The servo's output turns the steering arm through 180°. Volume: 20,000 a year.

Datum: its axis, z = 0 at the gear's underside.
- Driving pinion: 13 teeth, module 0.4, 20°, shift +0.4, teeth z -0.1 to 3.75, axes 11.00 apart; ratio 42:13. It goes in last, from above.
- A 14.8 mm wheel turns above, on the pinion's axis, from z = 3.75.
- Housing wall: radius 8.8.
- Bearings: 6 mm bore, 3 wide, from z = -6.7 and 6.2.
- Shaft seal: 6 mm, z 9.2 to 10.1.
- Arm: 23-tooth spline, 5.9 across, z 12.3 to 15.2; M3 screw down to z = 9.9.
- Sensor key: acetal, 2.8 × 3.5, with crush ribs to 3.78, up to z = -3.4, centred 0.3 off-axis.
- Stop: 2 mm spring pin, 6 long, at radius 6, opposite the key's offset, projecting 3.2 below.

Stall: 1.22 N m, with up to 163 N from the link at z = 16.65.

Gear, shaft and spline are one piece, so no joint has to carry 1.22 N m. Cutting the spline, the off-centre socket and the blind holes from bar would be slow at this volume. I mould the blank in 16MnCr5 powder, then tap, hob, case-harden and nickel-plate it. The journals are ground last, since 5 µm of nickel would take them to 6.002 mm, too big for the bearings.

The wheel has 42 teeth, shift -0.4, a 17.28 mm tip and a 3.4 mm face. Its upper edge is chamfered to let the pinion in.

The journals are 5.992 mm, so they slide into the bearings by hand. A 6.8 mm neck between them forms both shoulders, leaves 0.15 mm of end play and clears the wheel above by 0.2 mm.

A 3 mm core runs up from the foot to thin the section for sintering. The 3.1 × 3.7 mm socket takes the sensor key. The stop pin's hole is blind, 2.8 mm deep, so its floor sets how far the pin projects. At the spline's root, round the M3 thread, torsion is about 52 MPa.

The part in build123d (millimetres):

```python
"""Output gear. Gear, journals and spline in one piece; z = 0 is the gear's underside and the stop pin stands on +x."""

import math
from typing import NamedTuple
from build123d import *

DRAFT = 0.5
LEAD_IN = 0.3
PLATE_TOP = 22.7


class Gear(NamedTuple):
    module: float
    teeth: int
    shift: float
    angle: float = 20
    blank: float = 0  # outside diameter, where the tips are cut short
    backlash: float = 0.02  # off each tooth

    @property
    def tip_d(self):
        return self.blank or self.module * (self.teeth + 2 + 2 * self.shift)

    @property
    def root_d(self):
        return self.module * (self.teeth - 2.5 + 2 * self.shift)


LAST_BACKLASH = 0.01  # the arm feels the last stage's play in full
OUTPUT_WHEEL = Gear(0.4, 42, -0.4, backlash=LAST_BACKLASH)
SPLINE = Gear(0.25, 23, 0, 30, 5.9)
CHAMFER, BORE_CHAMFER = 0.2, 0.15  # at the spline's tip; at the mouth of the stop pin's hole
OUTPUT_Z, OUTPUT_T, NECK_D, NECK_R = 26.4, 3.4, 6.8, 0.5
UPPER_BEARING_Z = 32.6
JOURNAL_D, END_PLAY = 5.992, 0.15  # the journals slide into the inner rings, so that the gears go in one at a time
JOURNAL_FOOT, SPLINE_Z, SHAFT_TOP = 19.8, 37.4, 41.6
CORE_D, CORE_TOP = 3, 29.2  # a core keeps the shaft's wall thin enough for metal injection moulding
NECK_TOP = UPPER_BEARING_Z - END_PLAY
TAP_D, TAP_DEPTH, TAP_DRILL, TAP_DRILL_DEPTH = 3, 6.5, 2.5, 7.5  # M3
STOP_R = 6
STOP_D = 2
STOP_DEPTH = 2.8  # the stop pin is pressed to the floor of a blind hole under the gear
SOCKET_L, SOCKET_W, SOCKET_R, SOCKET_DEPTH, SOCKET_MOUTH = 3.1, 3.7, 0.8, 3.4, 4.6
SOCKET_X = -0.3  # socket and coupler lie off the axis, so that they go together one way only


def polar(r, a):
    return r * math.cos(a), r * math.sin(a)


def flank(gear, low, high, grow=0.0, count=6):
    """(radius, half angle of the tooth) along an involute flank."""
    alpha = math.radians(gear.angle)
    base = gear.module * gear.teeth * math.cos(alpha) / 2
    thick = gear.module * (math.pi / 2 + 2 * gear.shift * math.tan(alpha)) - gear.backlash + 2 * grow
    roll = lambda a: math.tan(a) - a
    radii = [low + (high - low) * k / (count - 1) for k in range(count)]
    return [(r, thick / (gear.module * gear.teeth) + roll(alpha) - roll(math.acos(min(base / r, 1)))) for r in radii]


def gear_outline(gear):
    """Involute teeth with round roots; a tooth stands on +x."""
    root, tip, pitch = gear.root_d / 2, gear.tip_d / 2, math.tau / gear.teeth
    side = flank(gear, root + gear.module / 4, tip)
    with BuildSketch() as outline:
        with BuildLine():
            for k in range(gear.teeth):
                rise = [polar(r, k * pitch - a) for r, a in side]
                fall = [polar(r, k * pitch + a) for r, a in reversed(side)]
                Spline(*rise)
                ThreePointArc(rise[-1], polar(tip, k * pitch), fall[0])
                Spline(*fall)
                ThreePointArc(fall[-1], polar(root, (k + 0.5) * pitch), polar(side[0][0], (k + 1) * pitch - side[0][1]))
        make_face()
    return outline.sketch


def turned(*profile):
    """A solid of revolution about z through (diameter, z) corners."""
    with BuildPart() as part:
        with BuildSketch(Plane.XZ):
            Polygon(*[(d / 2, z) for d, z in profile], align=None)
        revolve(axis=Axis.Z)
    return part.part


def bore(x, y, d, z0, z1, taper=0.0):
    """A round from z0 to z1 that narrows toward z1 by the taper."""
    with BuildPart() as part:
        with BuildSketch(Plane.XY.offset(z0)):
            with Locations((x, y)):
                Circle(d / 2)
        extrude(amount=z1 - z0, taper=taper)
    return part.part


def chamfered_bore(d, mouth, end):
    return turned((0, mouth), (d + 2 * BORE_CHAMFER, mouth), (d, mouth + math.copysign(BORE_CHAMFER, end - mouth)), (d, end), (0, end))


def output_journals():
    """(diameter, z) up the lower and the upper journal, each with its lead-in and its shoulder."""
    foot, shoulder, neck, spline = (z - OUTPUT_Z for z in (JOURNAL_FOOT, PLATE_TOP, NECK_TOP, SPLINE_Z))
    return ([(JOURNAL_D - LEAD_IN, foot), (JOURNAL_D, foot + LEAD_IN), (JOURNAL_D, shoulder), (NECK_D, shoulder)],
            [(NECK_D, neck), (JOURNAL_D, neck), (JOURNAL_D, spline - LEAD_IN), (SPLINE.tip_d, spline)])


foot, spline, top = (z - OUTPUT_Z for z in (JOURNAL_FOOT, SPLINE_Z, SHAFT_TOP))
lower, upper = output_journals()
with BuildPart() as gear:
    with BuildSketch(Plane.XY.offset(spline)):
        add(gear_outline(SPLINE))
    extrude(amount=top - spline)
    extrude(gear_outline(OUTPUT_WHEEL), amount=OUTPUT_T)
    for d, z, size in ((SPLINE.tip_d, top, CHAMFER), (OUTPUT_WHEEL.tip_d, OUTPUT_T, LEAD_IN)):  # lead-ins for the arm and the driving pinion
        add(turned((d - 2 * size - 0.2, z + 0.1), (d + 0.2, z + 0.1), (d + 0.2, z - size - 0.1)), mode=Mode.SUBTRACT)
    add(turned((0, foot), *lower, *upper, (0, spline)))
    fillet(gear.edges(Select.NEW).filter_by(GeomType.CIRCLE).filter_by(lambda e: e.center().Z < OUTPUT_T + 0.1), NECK_R)
    with BuildSketch(Plane.XY.offset(foot)):  # socket of the sensor coupler, and its lead-in
        with Locations((SOCKET_X, 0)):
            RectangleRounded(SOCKET_L, SOCKET_W, SOCKET_R)
    extrude(amount=SOCKET_DEPTH, mode=Mode.SUBTRACT)
    add(turned((0, foot), (SOCKET_MOUTH, foot), (0, foot + SOCKET_MOUTH / 2)), mode=Mode.SUBTRACT)
    add(bore(SOCKET_X, 0, CORE_D, foot, CORE_TOP - OUTPUT_Z, DRAFT), mode=Mode.SUBTRACT)
    with Locations((STOP_R, 0)):
        add(chamfered_bore(STOP_D, 0, STOP_DEPTH), mode=Mode.SUBTRACT)
    add(turned((0, top - TAP_DRILL_DEPTH - 0.3 * TAP_DRILL), (TAP_DRILL, top - TAP_DRILL_DEPTH), (TAP_DRILL, top - TAP_DEPTH), (TAP_D, top - TAP_DEPTH), (TAP_D, top), (0, top)), mode=Mode.SUBTRACT)

result = gear.part
```
